We need the trim ring round the lid of a floor-cleaning robot, 60,000 a year. It hides the gap, keeps the lid's hinge in its seats, and gives a finger a way under the lid's rear edge.

Heights are from the deck it lies on, radii from the robot's axis, angles from the front. The lid's radius is 99.6. The shell's step stands at radius 113.5 and is 1.5 high. Eight slots at ±20, ±73, ±112 and ±155 degrees run from radius 111.1 to 113.5 and are 8.7 wide. Behind each hangs a wall to catch on. Its inner face leans from radius 113.5 to 113.6 at the lower edge, which is at -7 and 1.5 thick.

The hinge stubs, 4 across, lie at -2.2, 107 ahead of the axis. The lid's neck, 32 wide, swings round them at an inner radius of 9.4. At the rear the deck has a pocket 30 wide and 6 deep, out to radius 113.

Turned over, the lid hangs on the ring with about 1 N. It's a visible part, fitted after the lid, from above.

The ring has to go on in one push and show no screws, so it is moulded in ABS with eight snap hooks.

It runs from radius 100.2 to 113.3, which leaves 0.6 to the lid and 0.2 to the step. At 1.8 thick it stands 0.3 over the shell. Its flat underside passes 0.2 above the hinge stubs and holds them down. The lid's neck clears its inner edge by about 1.7 in the middle and 0.5 at the neck's ends.

Each hook is 1.3 thick at its root and 7.2 long to the barb. Going in, it bends 0.65: strain is 1.5 x 1.3 x 0.65 / 7.2² = 2.4 %, acceptable for a single fitting. The hooks narrow by 3 degrees a side, so the mould can shut beside them and form the barbs without slides.

At the rear a trough 26 wide and 3.5 deep takes the fingertip. It cuts deeper than the ring is thick, so a belly 1.6 thick follows it down into the pocket.

The part in FreeCAD (millimetres):

```python
"""Ring. Z = 0 is the floor, 75 below the deck; X points to the front."""

import math
import FreeCAD as App
import Part
from FreeCAD import Vector

THIN = 1.6
SHUT_OFF = 3  # the lean of edges along which a mould's cavity shuts on its core
BODY_R = 137.5
DECK = 75  # face under ring and lid
RING_IN, RING_OUT, RING_TOP = 100.2, 113.3, 76.8
SCOOP_WIDTH, SCOOP_DEPTH = 26, 3.5
HOOK_ANGLES, HOOK_ARC, HOOK_CATCH, HOOK_PLAY = (-155, -112, -73, -20, 20, 73, 112, 155), 4, 68, 0.2
POCKET_LOW = 69

ORIGIN, AXIS_Z = Vector(0, 0, 0), Vector(0, 0, 1)


def outline(corners):
    """A closed outline through corners (u, v), or (u, v, radius) where one is rounded."""
    points = [Vector(c[0], 0, c[1]) for c in corners]
    edges, starts, ends = [], [], []
    arcs = {}
    for i, corner in enumerate(corners):
        p = points[i]
        if len(corner) == 3:
            r = corner[2]
            back = (points[i - 1] - p).normalize()
            ahead = (points[(i + 1) % len(points)] - p).normalize()
            half = back.getAngle(ahead) / 2
            middle = p + (back + ahead).normalize() * (r / math.sin(half) - r)
            starts.append(p + back * (r / math.tan(half)))
            ends.append(p + ahead * (r / math.tan(half)))
            arcs[i] = Part.Arc(starts[i], middle, ends[i]).toShape()
        else:
            starts.append(p)
            ends.append(p)
    for i in range(len(points)):
        if i in arcs:
            edges.append(arcs[i])
        edges.append(Part.LineSegment(ends[i], starts[(i + 1) % len(points)]).toShape())
    return Part.Face(Part.Wire(edges))


def blade(thick, root, tip, taper):
    """A wall along X between two heights, so thick across Y at its root; it thins by taper toward its tip."""
    half = thick / 2 - abs(tip - root) * math.tan(math.radians(taper))
    corners = [(-thick / 2, root), (thick / 2, root), (half, tip), (-half, tip)]
    points = [Vector(-BODY_R, y, z) for y, z in corners]
    return Part.Face(Part.makePolygon(points + points[:1])).extrude(Vector(2 * BODY_R, 0, 0))


def scoop(grow):
    """The finger scoop: a trough across the rear of the ring."""
    r = (SCOOP_WIDTH ** 2 / 4 + SCOOP_DEPTH ** 2) / (2 * SCOOP_DEPTH)
    return Part.makeCylinder(r + grow, 20, Vector(-RING_OUT - 1, 0, RING_TOP - SCOOP_DEPTH + r), Vector(1, 0, 0))


def ring_hooks(section):
    """A section (r, z) at each of the ring's hooks and as wide as these, which taper toward their tips."""
    hook = outline(section).rotated(ORIGIN, AXIS_Z, -HOOK_ARC).revolve(ORIGIN, AXIS_Z, 2 * HOOK_ARC)
    hook = hook.common(blade(RING_OUT * math.radians(HOOK_ARC), DECK, HOOK_CATCH - 3, SHUT_OFF))
    return [hook.rotated(ORIGIN, AXIS_Z, angle) for angle in HOOK_ANGLES]


def make_ring():
    belly = Part.makeCylinder(RING_OUT - 0.5, DECK - POCKET_LOW, Vector(0, 0, POCKET_LOW)).common(scoop(THIN))
    # all that is open below the deck face, around the belly
    under = Part.makeCylinder(RING_OUT + 1, DECK - POCKET_LOW + 1, Vector(0, 0, POCKET_LOW - 1)).cut(belly)
    section = outline([(RING_IN, POCKET_LOW), (RING_IN, RING_TOP, 0.5), (RING_OUT, RING_TOP, 0.5), (RING_OUT, POCKET_LOW)])
    # revolved from the rear, so that the seam falls in the scoop
    ring = section.rotated(ORIGIN, AXIS_Z, 180).revolve(ORIGIN, AXIS_Z, 360)
    ring = ring.cut(under).cut(scoop(0))
    hook = [(RING_OUT - 1.3, DECK), (RING_OUT, DECK), (RING_OUT + 0.08, HOOK_CATCH - HOOK_PLAY), (RING_OUT + 0.85, HOOK_CATCH - HOOK_PLAY), (RING_OUT, HOOK_CATCH - 2.3), (RING_OUT - 1, HOOK_CATCH - 2.3)]
    return ring.multiFuse(ring_hooks(hook)).removeSplitter()  # snap hooks


result = make_ring()
Part.show(result)
```
